- Closes the front of a robot's nose for good, between two side cheeks of 2 mm aluminium 5052.
- Datum: x forward from the nose's back plate, y from the centre plane, z above the ground.
- Cheeks: flat inner walls at y = ±172. In side view their edge runs through (x, z) = (0, 158), (66, 228), (66, 422), (12, 476). The panel stays behind it.
- Back plate of the same sheet at x = 0.
- A sensor pane, 320 × 52 × 3 mm, is bonded behind the panel with 6 mm tape, centred at z = 393. Its four transducers look forward at y = ±110 and ±132.
- Two bumper posts, 20 mm across, pass through at y = ±150, z = 348, and a lead in an 11 mm grommet at y = 60, z = 348.
- A stop button with a 22 mm barrel must be easy to see and hit from the front.
- Spray, grit and sun; the bumper takes the knocks.
- 50 a year.

The panel has to follow the cheeks and stay there for good, so I weld it in and make it the same kind of piece: 2 mm 5052, laser-cut and bent twice at 3 mm inside radius. At 50 a year that needs no tools of its own.

Its upright middle stands at x = 58, 8 mm behind the cheeks' edges, which then shield the sensor pane from scrapes. The upper face leans back to x = 12 at the top, the lower one runs to the back plate at z = 168. Width is 343.8 mm, 0.1 mm clear of each cheek.

The window is 304 × 40 mm. That leaves the 6 mm tape a full seat, and the pane's upper edge stays on flat metal, below the bend.

The button's 22.4 mm hole sits in the middle of the upper face, which looks up and forward toward a person standing there. The posts pass through 21 mm holes without touching, so a knock on the bumper doesn't reach the sheet.

The part in CadQuery (millimetres):

```python
"""Nose panel. The brief's x = 0 lies at x = 687 here (NOSE_BACK); y and z are the brief's."""

import math
import cadquery as cq

HULL_FRONT = 685
LEDGE_Z = 478
STRIP_T = 2
NOSE_T, NOSE_R, NOSE_TOP = 2, 3, LEDGE_Z - STRIP_T
NOSE_BACK = HULL_FRONT + NOSE_T
CHEEK_Y = (172, 308)
CHEEK_FOOT = 168
PANEL_X, PANEL_TOP_X, PANEL_KNEE, PANEL_CHIN = 745, 699, 424, 230
WINDOW = (304, 40)
WINDOW_Z = 393
BUMPER_Z = 348
EDGE_LEAD_Y, EDGE_WAY_D = 60, 11  # the lead's distance from the centre plane, and the hole for its grommet
POST_Y, POST_D = 150, 20

POSTS = [(-POST_Y, BUMPER_Z), (POST_Y, BUMPER_Z)]

# The angles of the two bends
KNEE_BEND = math.atan2(PANEL_X - PANEL_TOP_X, NOSE_TOP - PANEL_KNEE)
CHIN_BEND = math.atan2(PANEL_X - NOSE_BACK, PANEL_CHIN - CHEEK_FOOT)

# Side view (x, z): down the outer face, then back up the inner one; the foot's inner edge stands on NOSE_BACK
PANEL_SECTION = [
    (PANEL_TOP_X, NOSE_TOP),
    (PANEL_X, PANEL_KNEE),
    (PANEL_X, PANEL_CHIN),
    (NOSE_BACK + NOSE_T * math.cos(CHIN_BEND), CHEEK_FOOT + NOSE_T * math.cos(CHIN_BEND) / math.tan(CHIN_BEND)),
    (NOSE_BACK, CHEEK_FOOT + NOSE_T / math.sin(CHIN_BEND)),
    (PANEL_X - NOSE_T, PANEL_CHIN + NOSE_T * math.tan(CHIN_BEND / 2)),
    (PANEL_X - NOSE_T, PANEL_KNEE - NOSE_T * math.tan(KNEE_BEND / 2)),
    (PANEL_TOP_X - NOSE_T * math.cos(KNEE_BEND), NOSE_TOP - NOSE_T * math.sin(KNEE_BEND)),
]
BUTTON_PLANE = cq.Plane(
    origin=((PANEL_TOP_X + PANEL_X) / 2, 0, (NOSE_TOP + PANEL_KNEE) / 2),
    xDir=(0, 1, 0),
    normal=(NOSE_TOP - PANEL_KNEE, 0, PANEL_X - PANEL_TOP_X),
)

# The folded sheet, with its inside and outside bend radii
panel = (
    cq.Workplane("XZ")
    .polyline(PANEL_SECTION)
    .close()
    .extrude(CHEEK_Y[0] - 0.1, both=True)
    .edges("|Y and >>X[-2]")
    .fillet(NOSE_R)
    .edges("|Y and >X")
    .fillet(NOSE_R + NOSE_T)
)

# Window, post holes and the lead's hole in the upright face
window = (
    cq.Workplane("YZ", origin=(PANEL_X, 0, WINDOW_Z))
    .placeSketch(cq.Sketch().rect(*WINDOW).vertices().fillet(5))
    .extrude(-NOSE_T)
)
post_holes = (
    cq.Workplane("YZ", origin=(PANEL_X, 0, 0))
    .pushPoints(POSTS)
    .circle(POST_D / 2 + 0.5)
    .extrude(-NOSE_T)
)
edge_way = (
    cq.Workplane("YZ", origin=(PANEL_X, 0, 0))
    .center(EDGE_LEAD_Y, BUMPER_Z)
    .circle(EDGE_WAY_D / 2)
    .extrude(-NOSE_T)
)

# Button hole in the sloping face
button = cq.Workplane(BUTTON_PLANE).circle(22.4 / 2).extrude(-NOSE_T)

result = panel.cut(window).cut(post_holes).cut(edge_way).cut(button)
```
